Along each side of a disinfection robot's base, a straight member joins two corner posts, carries the deck's edge and holds one end of the bridge under the lamp mast. From its mid-length and axis, the 25.4 mm square posts stand below it, centred 295.3 mm each way; a cross member butts on its inner face above the rear post; the deck's underside lies 14.7 mm up, with M5 screws at ±110 and ±250 mm; and the bridge's tapped end plate is drawn to the inner face by two M6 cap screws, 50 and 90 mm toward the rear, driven from outside. A shell panel lies 14.8 mm outboard, the bridge brings 52 N down and a fore-and-aft couple of 19 N m, floors are wet, and 20 are needed a year, half for each side.

The rail has to hold the mast bridge with screws that can't stand proud, since the shell is so close. I saw it from 25.4 mm square S235 tube, 2.1 mm wall, which leaves 2.1 mm to the panel. An M6 cap head is 6 mm high, so it passes a 12 mm hole in the outer wall and seats on the inner wall round a 6.6 mm hole.

These holes are repeated toward the other end. Turned end for end, the same rail fits the other side.

At 616 mm long its ends finish flush with the posts. The couple gives about 19,000/1,330 = 14 MPa. An M5 thread would have under three turns in this wall, so the top has 7 mm holes for blind rivet nuts. Their 2 mm heads fill the gap up to the deck. It is welded in, then powder-coated with the frame.

CAD program (FreeCAD, mm):

```python
"""Side rail."""

import FreeCAD as App
import Part
from FreeCAD import Vector

TUBE, TUBE_WALL, TUBE_R = 25.4, 2.1, 3  # frame tube
CLEAR = {3: 3.4, 4: 4.5, 5: 5.5, 6: 6.6, 8: 9}  # ISO 273 clearance holes
RIVET_NUT = (7, 10)
HEAD_PASS = 12
FRAME_Y = 308
SIDE_SCREW_Y = (-250, -110, 110, 250)
MAST_Y = 70
SEAT_END_SCREW = 20
UP = Vector(0, 0, 1)
LEFT = Vector(1, 0, 0)
SIDES = (1, -1)


def drill(shape, points, axis, d, depth):
    """Holes along the axis through each point, reaching depth to either side of it."""
    return shape.cut([Part.makeCylinder(d / 2, 2 * depth, p - axis * depth, axis) for p in points])


def rounded_bar(width, depth, radius, length):
    """Bar along y, centred on the origin, with its long edges rounded."""
    bar = Part.makeBox(width, length, depth, Vector(-width / 2, -length / 2, -depth / 2))
    return bar.makeFillet(radius, [e for e in bar.Edges if abs(e.Length - length) < 1e-6])


def tube(width, depth, wall, radius, length):
    """Rectangular tube along y, centred on the origin."""
    outer = rounded_bar(width, depth, radius, length)
    inner = rounded_bar(width - 2 * wall, depth - 2 * wall, radius - wall, length)
    return outer.cut(inner)


def make_side_rail():
    rail = tube(TUBE, TUBE, TUBE_WALL, TUBE_R, 2 * FRAME_Y)
    rail = drill(rail, [Vector(0, y, TUBE / 2) for y in SIDE_SCREW_Y], UP, RIVET_NUT[0], 4)
    seat = [end * (MAST_Y + side * SEAT_END_SCREW) for end in SIDES for side in SIDES]  # both ways, so one rail serves either side
    rail = drill(rail, [Vector(-TUBE / 2, y, 0) for y in seat], LEFT, CLEAR[6], 4)
    rail = drill(rail, [Vector(TUBE / 2, y, 0) for y in seat], LEFT, HEAD_PASS, 4)  # the heads pass here
    return rail


result = make_side_rail()
Part.show(result)
```
